- Removable top of a robot's sealed body, lifted off for service; 150 a year, IP65.
- Datum: centre of the body, level with its wall tops. Outside the walls measure 572 × 340.
- A foam gasket on the wall tops must be squeezed to 3.3.
- Ten M4 threads in the walls, 7.2 below the datum: ends at y ±135, sides at x 0 and ±240. A switch nut on the rear wall begins 17.6 below, if a corner points up.
- Through the top: hose swivel at the centre, 30 boss and four M4 on a 46 circle; M8 stems at x ±100 and 38; M16 stop button at (58, 78); 56 air outlets at x ±210, each with three 2.9 screws on a 94 circle.
- A 3 mm plate bonded beneath takes the hose's 16 N m.
- The robot is carried by hand, so mass counts.

Since the bonded plate stiffens the middle against the hose load, the lid mainly has to keep water out and press the gasket. I use 1.52 mm 5052-H32; its top weighs about 0.8 kg, half of what the 3 mm sheet would.

All four sides fold down into 22 mm skirts. They stiffen the thin top, shed water past the joint, and take the ten screws from the side, so none of these pierces the top inside the gasket. The skirts end 17 below the wall tops, above the switch nut.

The lid is 0.4 clear of the walls all round, which lets it drop over a welded body. At the corners the skirts run on until 0.6 is left between them; nothing is welded. The holes are laser-cut to the fittings' clearance sizes, and the boss gets 30.5.

The model, in build123d:

```python
"""Lid. Its x and y start at the body's centre, but its z starts at the ground under the robot: the wall tops are at z = 154.18."""

import math
from build123d import *

THIN = 1.52
CLEAR = {3: 3.4, 4: 4.5, 5: 5.5, 6: 6.6, 8: 8.5, 10: 10.5, 16: 16.5, 22: 22.5}
HULL_L = 572
HULL_W = 340
LID_Z = 159
LID_PLAY, LID_SKIRT, LID_SCREW_Z, LID_SCREW_X, LID_SCREW_Y = 0.4, 22, 147, 240, 135
END_X, SIDE_Y = HULL_L / 2, HULL_W / 2
ANTENNA_X = 100
BREATHER_X = 38
STOP_AT = (58, 78)
CORNER_GAP = 0.6
BASE_BOSS = 30
BASE_PCD = 46
DISC_X = 210
DISC_PCD = 94
OUTLET_D = 56
UP, DOWN = (Align.CENTER, Align.CENTER, Align.MIN), (Align.CENTER, Align.CENTER, Align.MAX)
SIDES = (-1, 1)


def at(point, way=(0, 0, 1), x=None):
    """A place at a point, with its z along way."""
    return Location(Plane(point, x_dir=x or ((1, 0, 0) if abs(way[0]) < 0.9 else (0, 1, 0)), z_dir=way))


def polar(r, angle):
    return r * math.cos(math.radians(angle)), r * math.sin(math.radians(angle))


def circle_of(d, count, start=0):
    return [polar(d / 2, start + 360 * k / count) for k in range(count)]


def outward(side, x, y, z):
    """A place on one side of the robot, with its z pointing away from the middle."""
    return at((x, side * y, z), (0, side, 0))


def holes(places, d, depth):
    with Locations(*places):
        Cylinder(d / 2, depth, align=DOWN, mode=Mode.SUBTRACT)


def folded(path, t, plane):
    """The section of a sheet that lies to the right of a path, bent at an inside radius of one thickness."""
    path = [Vector(p) for p in path]
    ways = [(b - a).normalized() for a, b in zip(path, path[1:])]
    rights = [Vector(w.Y, -w.X) for w in ways]
    back = [p + (a + b) * (t / (1 + a.dot(b))) for p, a, b in zip(path, [rights[0], *rights], [*rights, rights[-1]])]
    with BuildSketch(plane) as section:
        Polygon(*[(p.X, p.Y) for p in back + path[::-1]], align=None)
        for front, rear, a, b in zip(path[1:], back[1:], ways, ways[1:]):
            for corner, radius in zip((front, rear), (t, 2 * t) if a.cross(b).Z > 0 else (2 * t, t)):
                fillet(section.vertices().sort_by_distance(corner)[0], radius)
    return section.sketch


ENDS = [Rot(0, 0, 180), Location()]  # front, rear
CUPS = [end * Pos(DISC_X, 0, 0) for end in ENDS]
LID_END_HOLES = [end * at((END_X, s * LID_SCREW_Y, LID_SCREW_Z), (1, 0, 0)) for end in ENDS for s in SIDES]
LID_SIDE_XS = (-LID_SCREW_X, 0, LID_SCREW_X)
LID_SIDE_HOLES = [outward(s, x, SIDE_Y, LID_SCREW_Z) for s in SIDES for x in LID_SIDE_XS]
LID_X, LID_Y = END_X + LID_PLAY + THIN, SIDE_Y + LID_PLAY + THIN
LID_CORNER_X, LID_CORNER_Y, LID_CORNER_H = LID_X - 0.5, LID_Y - THIN - CORNER_GAP, LID_SKIRT - 2 * THIN - 0.5  # where the skirts end
LID_SCREWS = [p * Pos(0, 0, LID_PLAY + THIN) for p in LID_END_HOLES + LID_SIDE_HOLES]
LID_STEMS = [Pos(x, 0, LID_Z) for x in (-ANTENNA_X, ANTENNA_X, BREATHER_X)]
BASE_SCREWS, DISC_SCREWS = circle_of(BASE_PCD, 4, 45), circle_of(DISC_PCD, 3)

hem = LID_Z - LID_SKIRT
with BuildPart() as lid:
    extrude(folded([(-LID_X, hem), (-LID_X, LID_Z), (LID_X, LID_Z), (LID_X, hem)], THIN, Plane.XZ), LID_Y - 2 * THIN, both=True)
    extrude(folded([(-LID_Y, hem), (-LID_Y, LID_Z), (LID_Y, LID_Z), (LID_Y, hem)], THIN, Plane.YZ), LID_X - 2 * THIN, both=True)
    with Locations(*[(0, s * (LID_Y - THIN / 2), hem) for s in SIDES]):  # the skirts run on to close the corners
        Box(2 * LID_CORNER_X, THIN, LID_CORNER_H, align=UP)
    with Locations(*[(s * (LID_X - THIN / 2), 0, hem) for s in SIDES]):
        Box(THIN, 2 * LID_CORNER_Y, LID_CORNER_H, align=UP)
    holes(LID_SCREWS + [Pos(*p, LID_Z) for p in BASE_SCREWS], CLEAR[4], THIN)
    holes([(0, 0, LID_Z)], BASE_BOSS + 0.5, THIN)
    holes(LID_STEMS, CLEAR[8], THIN)
    holes([(*STOP_AT, LID_Z)], CLEAR[16], THIN)
    holes([cup * Pos(0, 0, LID_Z) for cup in CUPS], OUTLET_D, THIN)
    holes([cup * Pos(*p, LID_Z) for cup in CUPS for p in DISC_SCREWS], CLEAR[3], THIN)

result = lid.part
```
